This is the floor of the low electrical cabinet on a welding cart, carrying less than 10 kg of controls. It is welded into a frame opening 290 mm deep (x) and 630 wide (y), which can be a millimetre or so out after welding. Take the front right inner corner as datum. A 40 wide bearer crosses underneath at x = 255, and its height is set to suit your underside.

A control box is held by M4 screws at x = 75 and 215, y = 62.5 and 327.5. A switchgear plate takes M4 at x = 15 and 231, y = 385 and 585. M4 screws in that plate may poke 1 mm out below it, at x = 55 and 145, y = 387 and 583, and at x = 210, y = 419 and 531. Both units are fitted from above, and nobody can reach underneath. 300 a year.

Since nobody can hold a nut below, the floor itself has to carry the threads. That sets the thickness: 4 mm of S235 gives an M4 thread nearly six turns, while thinner sheet would need weld nuts.

I cut the plate to 288 × 628, 2 mm less than the opening each way. It is pushed into the datum corner and the opposite gaps take up the frame's error, so the holes stay true to the corner.

One laser cut makes the outline and all the holes. Eight are tapped M4, four for the control box and four for the switchgear plate. Six plain 6 mm holes give room to the screw tips, so the switchgear plate lies flat instead of rocking on them. No bends are needed, because the frame and the bearer stiffen the sheet.

CAD program (CadQuery, mm):

```python
"""Cabinet floor. The origin is the middle of its underside, x points to the back and y to the left, so the datum corner lies at (-144, -314).
CONTROL_AT and GEAR_AT are measured from the cart's front end and centre line, DIN_X and CHOPPER_AT from the middle of the switchgear plate."""

import cadquery as cq

CART_WIDTH = 710
CABINET_LENGTH = 370
TUBE = 40
INNER_WIDTH, BAY = CART_WIDTH - 2 * TUBE, CABINET_LENGTH - 2 * TUBE
FLOOR_THICK = 4
WELD_GAP = 2
CONTROL_AT = (185, -120)
CONTROL_FEET = (140, 265)
GEAR_AT = (163, 170)
GEAR_SCREWS = (216, 200)
DIN_X = (22, -68)
DIN_SCREWS = 196
CHOPPER_AT = (87, -10)
CHOPPER_SCREWS = 112


def on_corners(size, at=(0, 0)):
    return [(at[0] + sx * size[0] / 2, at[1] + sy * size[1] / 2) for sx, sy in ((-1, -1), (1, -1), (1, 1), (-1, 1))]


def plate(size, thick, holes=()):
    """A flat rectangle about its middle, with holes (diameter, places)."""
    flat = cq.Workplane("XY").rect(*size)
    for d, places in holes:
        flat = flat.pushPoints(places).circle(d / 2)
    return flat.extrude(thick)


FLOOR_X = (CABINET_LENGTH - WELD_GAP) / 2
PLATES_Y = -WELD_GAP / 2
FLOOR_HOLES = [(x - FLOOR_X, y - PLATES_Y) for x, y in on_corners(CONTROL_FEET, at=CONTROL_AT) + on_corners(GEAR_SCREWS, at=GEAR_AT)]
DIN_HOLES = [(0, side * DIN_SCREWS / 2) for side in (-1, 1)]
GEAR_THREADS = [(x, y) for x in DIN_X for _, y in DIN_HOLES] + [(CHOPPER_AT[0], CHOPPER_AT[1] + side * CHOPPER_SCREWS / 2) for side in (-1, 1)]


def let_in(*opening):
    return [side - WELD_GAP for side in opening]


rail_screws = [(GEAR_AT[0] + x - FLOOR_X, GEAR_AT[1] + y - PLATES_Y) for x, y in GEAR_THREADS]  # room for their tips

result = plate(let_in(BAY, INNER_WIDTH), FLOOR_THICK, [(4, FLOOR_HOLES), (6, rail_screws)])
```
